Four vacuum tubes, 10 mm each, hang in a bow from a robot's forearm to its gripper. Something must hold the top of that bow up and outward, clear of the cartons' corners.

- Foot: a steel tray 4.76 mm thick with a 9 mm hole, open from both sides; up to 12 mm is free underneath.
- Tie point for the tubes: about 350 mm above the tray and 120 mm out from the hole.
- The outward direction is set at assembly, then locked.
- Pull from the moving tubes: about 10 N sideways.
- No sharp edges near the tubes, and no paint that they could rub off.
- 300 a year.

A bent rod is the least that does this. I take bright 304 stainless, 10 mm across, which needs no paint and takes an M10 thread as it is.

The foot is threaded for 28 mm and stands through the tray, with a nut on each side. Until they are tight the rod can be turned to point the right way. An M10 foot doesn't pass a 9 mm hole, so I ask the tray's designer to open that to 11 mm.

From the foot it rises straight to 35 mm above the tray, bends once by 21° on a 24 mm radius, and runs on straight for 340 mm. The exhaust silencer, 44 mm across, lies close beside it on the tray. Set at 45° to that, the rod passes it with 1.8 mm to spare; with the bend 10 mm lower it would run 0.8 mm into it. The tip ends about 360 mm above the tray and 123 mm out, which leaves room to tie the tubes just below it. Both ends are chamfered 0.5 mm.

The weakest section is the thread's core at the upper nut: 10 N × 341 mm on about 53 mm³ gives 64 MPa. The tubes pull one way and the other with the robot's moves, millions of times, and for that 304 endures only about 240 MPa when smooth and a third of it, 80 MPa, at the root of a thread.

An M8 foot would pass the 9 mm hole, but its core has only about 26 mm³. Its 130 MPa would be below the steel's yield, yet over those 80 MPa by more than a half, and it could crack at the upper nut in time.

CAD program (FreeCAD, mm):

```python
"""Tube guide. Carries the tubes out past the reach of the cartons' corners.

The origin lies on the hole's axis at the tray's underside, 4.76 below its top; z points up and x outward.
"""

import math

import FreeCAD as App
import Part
from FreeCAD import Vector

LEAD_IN = 0.5
GUIDE_ROD = 10  # its foot is threaded M10, for an 11 mm hole
GUIDE_LEAN = 21
GUIDE_LENGTH = 340
GUIDE_FOOT = (-11, 40)  # the bend starts high enough to pass the silencer
GUIDE_BEND = 24

foot = Part.makeCylinder(GUIDE_ROD / 2, GUIDE_FOOT[1] - GUIDE_FOOT[0], Vector(0, 0, GUIDE_FOOT[0]))

section = Part.Face(Part.Wire(Part.makeCircle(GUIDE_ROD / 2, Vector(0, 0, GUIDE_FOOT[1]))))
bend_centre = Vector(GUIDE_BEND, 0, GUIDE_FOOT[1])
knee = section.revolve(bend_centre, Vector(0, 1, 0), GUIDE_LEAN)

lean = math.radians(GUIDE_LEAN)
knee_end = bend_centre + Vector(-math.cos(lean), 0, math.sin(lean)) * GUIDE_BEND
direction = Vector(math.sin(lean), 0, math.cos(lean))
arm = Part.makeCylinder(GUIDE_ROD / 2, GUIDE_LENGTH, knee_end, direction)

guide = foot.multiFuse([knee, arm]).removeSplitter()
end_edges = [e for f in guide.Faces if isinstance(f.Surface, Part.Plane) for e in f.Edges]
guide = guide.makeChamfer(LEAD_IN, end_edges)

result = guide
Part.show(result)
```
